- Keeps water out where a motor's power lead enters, to IP55.
- Datum: centre of a slot in the motor's flat side; x toward the lead's exit, z outward.
- Slot: 18 mm along y, 5 mm wide, with round ends. Four cores, 1.8 mm each, come up through it at y = ±2 and ±6.
- In the slot a push-in plug ends at z = −5.4; it must not be able to work loose.
- Cover cap: its underside is held at z = 1.6, from x = −3.8 to 22.2, with 19.1 mm free between its feet.
- The lead, 6.5 mm thick, leaves along x at z = 7.6. The cap has an arch round it, 9.2 mm across, from x = 15.6 to 20.6.
- The seal is threaded on the lead before assembly.
- 20,000 a year.

Three leak paths meet here: under the cap, down the slot and along the lead. One NBR moulding stops all three, so nothing can be left out by hand.

The plate is 2 mm thick in a 1.6 mm gap, a squeeze of 20 % that the cap's feet set. At 18.8 mm it fits between them.

Below it, an 18.4 × 5.4 mm stopper fills the slot with 0.2 mm of squeeze on each side. Four 1.8 mm holes fit the cores. It reaches 5 mm in, 0.4 mm short of the plug, and so blocks its way out.

At the far end an arched bush stands on the plate. It is 9.8 mm across in the cap's 9.2 mm arch, so closing the cap presses it on the lead. A pin drawn sideways from the mould forms its 6.5 mm bore.

CAD program (CadQuery, mm):

```python
"""Power seal.

The origin is on the plate's outer face, in the middle of the edge away from the lead's exit: x = -3.8, z = 1.6 from the brief's datum.
"""

import cadquery as cq

BRACKET_AT = 104
LEAD_SLOT = (5, 18)  # passes the power plug and the earth tag
LEAD_SLOT_Z = 4
GROMMET_L, GROMMET_SQUEEZE = 5, 0.4  # the power seal stops the slot and keeps the plug in
SEAL_T, SEAL_GAP = 2, 1.6
SEAL_W = LEAD_SLOT[1] + GROMMET_SQUEEZE + 0.4
POWER_CAP_L = 26
POWER_CAP_WALL = 1.6
POWER_CAP_AT = 111.8
POWER_LEAD_D = 6.5
POWER_LEAD_Z = 6
POWER_BUSH_D = 9.8
POWER_BUSH_L = 5
POWER_BUSH_X = POWER_CAP_L - POWER_CAP_WALL - POWER_BUSH_L
POWER_PITCH = 4
POWER_WAYS = [(k - 1.5) * POWER_PITCH for k in range(4)]  # U, V, W and earth
CORE_WIRE_D = 1.8
POWER_SLOT_X = POWER_CAP_AT - BRACKET_AT - LEAD_SLOT_Z
GROMMET_HOLES = [(POWER_SLOT_X, y) for y in POWER_WAYS]


def oblong(size, more=0.0):
    """A slot of (wide, long) that lies along y, grown by more."""
    return cq.Workplane("XY", origin=(POWER_SLOT_X, 0, 0)).slot2D(size[1] + more, size[0] + more, 90)


def lead_arch(diameter, start):
    """The arch round the power lead, standing on z = 0 at that x."""
    return (
        cq.Workplane("YZ", origin=(start, 0, 0))
        .moveTo(-diameter / 2, POWER_LEAD_Z)
        .lineTo(-diameter / 2 - 0.2, 0)
        .lineTo(diameter / 2 + 0.2, 0)
        .lineTo(diameter / 2, POWER_LEAD_Z)
        .threePointArc((0, POWER_LEAD_Z + diameter / 2), (-diameter / 2, POWER_LEAD_Z))
        .close()
    )


plate = (
    cq.Workplane("XY", origin=(0, 0, -SEAL_T))
    .box(POWER_CAP_L, SEAL_W, SEAL_T, centered=(False, True, False))
    .edges("|Z")
    .fillet(1)
)
grommet = oblong(LEAD_SLOT, GROMMET_SQUEEZE).extrude(-SEAL_GAP - GROMMET_L)
wires = (
    cq.Workplane("XY")
    .pushPoints(GROMMET_HOLES)
    .circle(CORE_WIRE_D / 2)
    .extrude(-SEAL_GAP - GROMMET_L)
)
bush = (
    lead_arch(POWER_BUSH_D, POWER_BUSH_X)
    .moveTo(0, POWER_LEAD_Z)
    .circle(POWER_LEAD_D / 2)
    .extrude(POWER_BUSH_L)
)

result = plate.union(grommet).cut(wires).union(bush)
```
